- Closes the front of a cable drum's guard, so that the cable cannot slip off the end and nothing touches the clutch nut.
- Datum: the plane of the guard posts' ends, on the drum's axis; distances run forward.
- Four posts, 6.35 mm across, on a 56.8 mm circle, each with a 2.85 mm screw whose head is 5.3 mm across.
- Drum: 49.4 mm across, ending 1 mm behind the datum; cable 1.6 mm.
- The turning shaft end reaches 6.9 mm forward. Its cotter pin sweeps a radius of 11 mm.
- Load: handling, and a slack cable pushing outward.
- Exposed to dust and damp in a tail bay. Must come off for clutch setting.
- Quantity: 800 a year.

The rim can lie flat on the posts, but the shaft end needs a raised middle. A 64 mm rim, 1.5 mm thick, just covers the posts' outer edges. It stays 1 mm from the drum's end, too narrow for the 1.6 mm cable.

The middle is a dome 47 mm across and 9 mm high over all. Its hollow is 7.8 mm deep, which leaves 0.9 mm in front of the shaft. The dome's side stays 2.2 mm clear of the screw heads. Four 3.1 mm holes take the screws.

The cap is turned from 6061 bar. The outside is cut first; soft jaws then hold it for hollowing, which leaves a 1.2 mm wall. The outer edge has a radius of 5 mm and the inner one 3.8 mm, so the wall stays even round the corner. Anodising protects it.

The part in OpenSCAD (millimetres):

```openscad
// Cap.

$fn = 192;

POST_CIRCLE = 56.8;
POSTS = 4;
CAP_D = 64;
CAP_RIM = 1.5;
CAP_HOLE = 3.1;
DOME_D = 47;
DOME_H = 9;
DOME_EDGE = 5;
DOME_WALL = 1.2;

eps = 0.01;

// A round step between two heights, its top edge rounded.
module rounded_disc(d, start, end, edge) {
    rotate_extrude()
        polygon([
            [0, start],
            [d / 2, start],
            for (a = [0 : 3 : 90])
                [d / 2 - edge + edge * cos(a), end - edge + edge * sin(a)],
            [0, end]
        ]);
}

difference() {
    union() {
        cylinder(d = CAP_D, h = CAP_RIM);
        rounded_disc(DOME_D, 0, DOME_H, DOME_EDGE);
    }
    rounded_disc(DOME_D - 2 * DOME_WALL, -eps, DOME_H - DOME_WALL, DOME_EDGE - DOME_WALL);

    for (k = [0 : POSTS - 1])
        rotate([0, 0, k * 360 / POSTS])
            translate([POST_CIRCLE / 2, 0, -eps])
                cylinder(d = CAP_HOLE, h = CAP_RIM + 2 * eps);
}
```
